In a jaw crusher for granite and basalt, the moving jaw breaks rock against this toothed plate on the front wall. Heights are from the ledge, where it meets the bed.
- Load: 600 kN into the bed at mid-plate; up to 225 kN of lift.
- Bed: flat, 960 mm wide, between walls 1050 mm apart.
- Ledge: rises 15 degrees toward the chamber, 43 mm deep.
- Clamp from above: 900 mm wide, 4 to 30 mm from the bed; its 15-degree underside would meet the bed at height 700.
- Wall holes: 26 mm, at ±372 mm from the centre line, height 600.
- Side liners, 1000 mm apart, overlap the plate's edges, 66 mm from the bed.
- Opposing teeth: 62 mm pitch, one on the centre line; tips face roots.
- Reversible end for end, as the outlet wears first.
- Under 500 kg; hung from two 2 t shackles with 21 mm jaws.
- 40 a year.

Abrasion and 600 kN call for a hard, thick plate that can be used twice. It is cast in 42CrMo4 with its teeth and pockets, then hardened.

Both ends are 15-degree dovetails, so the clamp forces the plate down into the ledge and back onto the bed, whichever end is up. Four bolt holes serve two bolts, for the same reason.

Sixteen teeth, 22 mm high at 62 mm pitch, put a root on the centre line, opposite a moving tooth. Behind the roots 63 mm of metal remains, which clears the side liners by 3 mm. Each bolt pocket is centred on a root and is 40 mm wide, so an M24 square head cannot turn. The head sits 8 mm below the root, out of the rock's way.

Shallow reliefs leave bearing strips on the back. The plate comes to about 50 dm³, or 390 kg. Two sunk eyes at each end have 18 mm webs close to the plane of the centre of mass, so it hangs plumb.

The model, in build123d:

```python
"""Fixed jaw plate. z = 0 is the middle of its length, at height 350 over the ledge."""

from math import radians, tan
from build123d import *

CELLS = 4
CELL_PITCH = 232
PLATE_LENGTH = 700
PLATE_THICK = 85
DOVETAIL = 15
FIXED_HALF = 520
PLATE_HOLE = 30
TOOTH_PITCH, TOOTH_HEIGHT, TOOTH_BASE, TOOTH_TIP, TOOTH_R, FIXED_TEETH = 62, 22, 54, 10, 8, 16
FIXED_BOLT_X, FIXED_BOLT_Z, FIXED_BOLT_SEAT, HEAD_POCKET = 6 * TOOTH_PITCH, 250, 40, (40, 50, 5)
FIXED_BOLT_XS = (-FIXED_BOLT_X, FIXED_BOLT_X)
FIXED_EYE_X = 3 * TOOTH_PITCH
PLATE_EYE_Z = 308
PLATE_EYE_WEB, PLATE_EYE_HOLE = (28, 46), 20  # the web lies in the plane of the centre of mass; for a 2 t shackle, jaw 21 and pin 16
SHACKLE_ROOM, SHACKLE_ROOM_R = 40, 3  # before and behind the web, and open to the plate's end
RELIEF, RELIEF_DEPTH, RELIEF_PITCH = (130, 170, 25), 10, 220  # in the plate's back
SIDES = (1, -1)
X = Vector(1, 0, 0)
Y = Vector(0, 1, 0)
DOWN = (Align.CENTER, Align.CENTER, Align.MAX)


def facing(origin, z_dir, x_dir=None):
    """A place with its z along z_dir."""
    return Plane(origin, x_dir or (Y if abs(z_dir.X) > 0.5 else X), z_dir).location


def prism(outline, xs, radius=0):
    """An outline of the side view, drawn out between two values of x."""
    with BuildPart() as bar:
        with BuildSketch(Plane.YZ.offset(min(xs))):
            Polygon(*outline, align=None)
        extrude(amount=max(xs) - min(xs), dir=X)
        if radius:
            fillet(bar.edges(), radius)
    return bar.part


def drilled(mouths, d, depth):
    """What a drill takes away under each mouth."""
    with BuildPart() as hole:
        Cylinder(d / 2, depth, align=DOWN)
    return [mouth * hole.part for mouth in mouths]


def shackle_room():
    """What a sunk lifting eye leaves free, about its hole along y: a pocket for each ear of the shackle, open toward +z."""
    with BuildPart() as room:
        for y, way in zip(PLATE_EYE_WEB, (-Y, Y)):
            with BuildSketch(Plane.XZ.offset(-y)):
                SlotCenterPoint((0, SHACKLE_ROOM), (0, 0), SHACKLE_ROOM)
            extrude(amount=PLATE_THICK, dir=way)
        fillet(room.edges().filter_by(Axis.Y, reverse=True), SHACKLE_ROOM_R)
        add(drilled([facing(Y * PLATE_THICK, Y)], PLATE_EYE_HOLE, PLATE_THICK))
    return room.part


def jaw_plate(half_width, teeth, eye_x):
    """A reversible toothed plate with dovetail ends: its back on y = 0, its teeth toward +y."""
    end, root = PLATE_LENGTH / 2, PLATE_THICK - TOOTH_HEIGHT
    short, eye = end - PLATE_THICK * tan(radians(DOVETAIL)), shackle_room()
    with BuildPart() as plate:
        with BuildSketch() as section:
            Rectangle(2 * half_width, root, align=(Align.CENTER, Align.MIN))
            with GridLocations(TOOTH_PITCH, 0, teeth, 1):
                Polygon((-TOOTH_BASE / 2, root), (TOOTH_BASE / 2, root), (TOOTH_TIP / 2, PLATE_THICK), (-TOOTH_TIP / 2, PLATE_THICK), align=None)
            fillet(section.vertices().group_by(Axis.Y)[-1], TOOTH_R)
            fillet([v for v in section.vertices().group_by(Axis.Y)[1] if abs(v.X) < half_width - 1], TOOTH_R)
        extrude(amount=end, both=True)
        add(prism([(0, -end), (PLATE_THICK, -short), (PLATE_THICK, short), (0, end)], (-half_width, half_width)), mode=Mode.INTERSECT)
        # Reliefs leave bearing strips on the back
        with BuildSketch(Plane.XZ):
            with GridLocations(CELL_PITCH, RELIEF_PITCH, CELLS, 2):
                RectangleRounded(*RELIEF)
        extrude(amount=-RELIEF_DEPTH, mode=Mode.SUBTRACT)
        # Lifting eyes: the shackles go on while the plate stands on its bed, and it hangs plumb from either end
        add([Rot(0, turn, 0) * Pos(s * eye_x, 0, PLATE_EYE_Z) * eye for turn in (0, 180) for s in SIDES], mode=Mode.SUBTRACT)
    return plate.part


bolts = [(x, s * FIXED_BOLT_Z) for x in FIXED_BOLT_XS for s in SIDES]  # the lower row serves when the plate is turned
with BuildPart() as plate:
    add(jaw_plate(FIXED_HALF, FIXED_TEETH, FIXED_EYE_X))
    with BuildSketch(Plane.XZ.offset(-FIXED_BOLT_SEAT)):
        with Locations(*bolts):
            RectangleRounded(*HEAD_POCKET)  # keeps the bolt's head from turning
    extrude(amount=-PLATE_THICK, mode=Mode.SUBTRACT)
    with Locations(*[facing((x, 0, z), Y) for x, z in bolts]):
        Hole(PLATE_HOLE / 2)

result = plate.part
```
